At each shoulder of a palletizing robot a servo drives a cycloidal reducer; this part carries the servo on the reducer and closes the grease space between them. Take the reducer's flange face as datum. A fixed spigot, 190 mm across, stands 6 mm above it, and the 160 mm output turns level with the spigot's end. Round the spigot's foot the reducer has its own O-ring, 191 x 2 mm, in a groove in the flange face, which seals against this part. Sixteen M8 screws on a 206 mm circle must pass through to clamp the reducer to its cheek at 20 kN each. The motor's face lies 50 mm out, with a 110 mm pilot, 5 mm high, and four M8 on a 145 mm circle. The motor weighs 9.5 kg and reacts with 28.5 N m at peak. Fresh grease enters here and air must get out, while cardboard dust stays outside. 600 are needed a year.

Two centred faces 50 mm apart, with a grease-tight hollow between them, suggest a cone. I sand-cast it in A356 and treat it to T6, since turning it from 240 mm bar would waste most of the metal. Both pilots are bored in one chucking, so motor and reducer share an axis.

The lower pilot is 7.5 mm deep, which leaves 1.5 mm over the turning output. The rim is 22 mm thick, with screw seats sunk 10 mm. They are 17 mm wide, for hardened 16 mm washers: 20 kN then presses with 146 MPa, where a bare M8 head would press with 290 and sink into the aluminium. Between these seats and the pilot 4.5 mm of metal remains.

A groove round the motor's pilot takes an O-ring. An M6 thread for a grease nipple and an M10x1 vent lie opposite each other, and two M6 threads through the rim serve for jacking.

The part in build123d (millimetres):

```python
"""Motor flange."""

import math
from collections import defaultdict, namedtuple
from build123d import *

def polar(radius, angle, origin=(0, 0)):
    return (origin[0] + radius * math.cos(math.radians(angle)), origin[1] + radius * math.sin(math.radians(angle)))


DRAFT = 1.5
LEAD = 0.5
PITCH = {3: 0.5, 4: 0.7, 5: 0.8, 6: 1, 8: 1.25, 10: 1.5, 12: 1.75}
CLEAR = {3: 3.4, 4: 4.5, 5: 5.5, 6: 6.6, 8: 9, 10: 11, 12: 13.5}
SINK = {4: 8, 5: 10, 6: 11, 8: 14.5, 10: 17.5, 12: 20}
WASHER_D = 16
EYE = "eye"  # in an outline: it wraps a circle here; other entries are corners with their radius
EDGE = 0.3
FACE_GLAND = 1.6  # squeezes an O-ring of 2 mm cord by a fifth
Servo = namedtuple("Servo", "square flange pilot pilot_h pcd screw body length cap cap_h shaft shaft_l key_l")
BIG = Servo(130, 14, 110, 5, 145, 8, 122, 155, 58, 24, 22, 45, 25)
RING_D = 240
RV_BODY = 190
RV_SPIGOT = 6
RV_PCD, RV_SCREWS = 206, 16
RIM_T, CONE_D, CONE_TOP_D, CONE_H, PAD_H, PAD, GREASE_R = 22, 183, 174, 43, 50, 134, 77  # motor flange
RIM_SINK, RIM_PILOT, MOTOR_GLAND = 10, RV_SPIGOT + 1.5, BIG.pilot + 5.6


def outline(nodes, inset=0):
    """A face bounded by tangent lines and arcs, counter-clockwise through rounded corners and round eyes."""
    wraps = [node[2] if EYE in node else 0 for node in nodes]
    headings = []
    for a, b, ra, rb in zip(nodes, [*nodes[1:], nodes[0]], wraps, [*wraps[1:], wraps[0]]):
        headings.append(math.degrees(math.atan2(b[1] - a[1], b[0] - a[0]) + math.asin((ra - rb) / math.dist(a[:2], b[:2]))))
    arcs = []
    for node, wrap, before, after in zip(nodes, wraps, [headings[-1], *headings], headings):
        run = node[2] * abs(math.tan(math.radians(after - before) / 2))
        ends = (polar(wrap, before - 90, node), polar(wrap, after - 90, node)) if wrap else (polar(-run, before, node), polar(run, after, node))
        arcs.append((polar(inset, before + 90, ends[0]), polar(inset, after + 90, ends[1]), polar(1, before)))
    with BuildSketch() as sketch:
        with BuildLine():
            for (start, end, way), following in zip(arcs, [*arcs[1:], arcs[0]]):
                TangentArc(start, end, tangent=way)
                Line(end, following[0])
        make_face()
    return sketch.face()


def box_nodes(x0, y0, x1, y1, radius):
    return [(x0, y0, radius), (x1, y0, radius), (x1, y1, radius), (x0, y1, radius)]


def slab(nodes, z0, z1, parting=None, edges=(0, 0), draft=DRAFT):
    """An outline cast between two levels, drafted away from the parting, with its lower and upper edges rounded."""
    parting = (z0 + z1) / 2 if parting is None else parting
    sections = [outline(nodes, abs(z - parting) * math.tan(math.radians(draft))).moved(Pos(0, 0, z)) for z in sorted({z0, parting, z1})]
    with BuildPart() as body:
        loft(sections, ruled=True)
        for end, radius in zip((0, -1), edges):
            if radius:
                fillet(body.faces().sort_by(Axis.Z)[end].edges(), radius)
    return body.part


def turned(profile):
    """A half section of (radius, z) points, revolved about Z."""
    with BuildPart() as body:
        with BuildSketch(Plane.XZ):
            Polygon(*profile, align=None)
        revolve(axis=Axis.Z)
    return body.part


def on(at, z, side=1):
    """A place on a face at level z that looks up (1) or down (-1)."""
    return Pos(*at, z) * Rot(0 if side > 0 else 180, 0, 0)


def circle(pcd, count, start=0):
    return [polar(pcd / 2, start + 360 * k / count) for k in range(count)]


def stepped_bore(*steps, through=False):
    """A bore of (diameter, depth) steps under a face, each with its lead-in; a third figure gives another size of it."""
    profile, top = [(0, 0)], 0
    for d, depth, *other in steps:
        lead = other[0] if other else LEAD
        profile += [(d / 2 + lead, -top), (d / 2, -top - lead), (d / 2, -depth)]
        top = depth
    if through:
        profile[-1:] = [(d / 2, LEAD - top), (d / 2 + LEAD, -top)]
    return turned([*profile, (0, -top)])


def tapped(m, depth, pitch=None, drilled=None, point=140):
    """A thread under a face; its tap drill goes three pitches deeper unless told otherwise."""
    pitch = pitch or PITCH[m]
    core, drilled = round(m - pitch, 1) / 2, drilled or depth + 3 * pitch
    return turned([(0, 0), (m / 2, 0), (m / 2, -depth), (core, -depth), (core, -drilled), (0, -drilled - core * math.tan(math.radians(90 - point / 2)))])


def plain_hole(d, depth):
    return turned([(0, 0), (d / 2, 0), (d / 2, -depth), (0, -depth)])


def sunk_hole(m, sink, depth, across=None):
    r = (across or SINK[m]) / 2
    return turned([(0, 0), (r, 0), (r, -sink), (CLEAR[m] / 2, -sink), (CLEAR[m] / 2, -depth), (0, -depth)])


def cut(tool, face=Location(), points=((0, 0),)):
    """Takes the tool's shape out of the part being built, at each point of a face."""
    add([tool.moved(face * Pos(*point)) for point in points], mode=Mode.SUBTRACT)


def blend(casting, radius, where=lambda at: True):
    """Fillets the sharp inside corners of the casting being built."""
    sides = defaultdict(list)
    for face in casting.faces():
        for edge in face.edges():
            if edge.length > 1e-6 and where(edge @ 0.5):
                sides[edge].append(face.normal_at(edge @ 0.5))
    fillet([edge for edge, normals in sides.items() if normals[0].cross(normals[-1]).dot(edge % 0.5) < -0.25], radius)


def face_at(shape, place):
    """The flat face nearest to a place, in its level and looking its way."""
    way = place.z_axis.direction
    level = [f for f in shape.faces().filter_by(GeomType.PLANE) if f.normal_at().dot(way) > 0.9999 and abs((f.center() - place.position).dot(way)) < 0.01]
    return min(level, key=lambda f: (f.center() - place.position).length)


def break_rims(piece, faces):
    """Chamfers the outer edges of machined faces of the piece being built."""
    chamfer([edge for place in faces for edge in face_at(piece, place).outer_wire().edges()], LEAD)


def break_mouths(piece, place):
    """Chamfers the mouths of the screw and dowel holes round the middle of a face of the piece being built."""
    chamfer([edge for wire in face_at(piece, place).inner_wires() for edge in wire.edges() if (edge.arc_center - place.position).length > edge.radius], LEAD)


ORIGIN = (0, 0)
RV_HOLES = circle(RV_PCD, RV_SCREWS, 180 / RV_SCREWS)
JACKING_HOLES = circle(RV_PCD, 2, 135)
BIG_HOLES = circle(BIG.pcd, 4, 45)


def motor_flange_casting():
    with BuildPart() as flange:
        with BuildSketch(Plane.XZ) as section:
            Polygon((78, 0), (RING_D / 2, 0), (RING_D / 2 - 0.5, RIM_T), (CONE_D / 2, RIM_T), (CONE_TOP_D / 2, CONE_H), (0, CONE_H), (0, 33), (50, 33), align=None)
            fillet([v for v in section.vertices() if v.X > 1 and v.Y > 1], 2.5)
        revolve(axis=Axis.Z)
        add(slab(box_nodes(-PAD / 2, -PAD / 2, PAD / 2, PAD / 2, 26), CONE_H, PAD_H, CONE_H))
        blend(flange, 3)
    return flange.part


with BuildPart() as flange:
    add(motor_flange_casting())
    cut(stepped_bore((RV_BODY, RIM_PILOT)), on(ORIGIN, 0, -1))
    cut(stepped_bore((MOTOR_GLAND, FACE_GLAND, EDGE), (BIG.pilot, PAD_H, EDGE)), on(ORIGIN, PAD_H))
    cut(tapped(8, 19), on(ORIGIN, PAD_H), BIG_HOLES)
    cut(sunk_hole(8, RIM_SINK, RIM_T, WASHER_D + 1), on(ORIGIN, RIM_T), RV_HOLES)
    cut(plain_hole(6, RIM_T), on(ORIGIN, RIM_T), JACKING_HOLES)
    cut(tapped(10, 11, pitch=1, drilled=CONE_H), on((0, GREASE_R), CONE_H))
    cut(tapped(6, 9, drilled=CONE_H), on((0, -GREASE_R), CONE_H))
    break_rims(flange, [on(ORIGIN, 0, -1), on(ORIGIN, PAD_H)])
    break_mouths(flange, on(ORIGIN, RIM_T))

result = flange.part
```
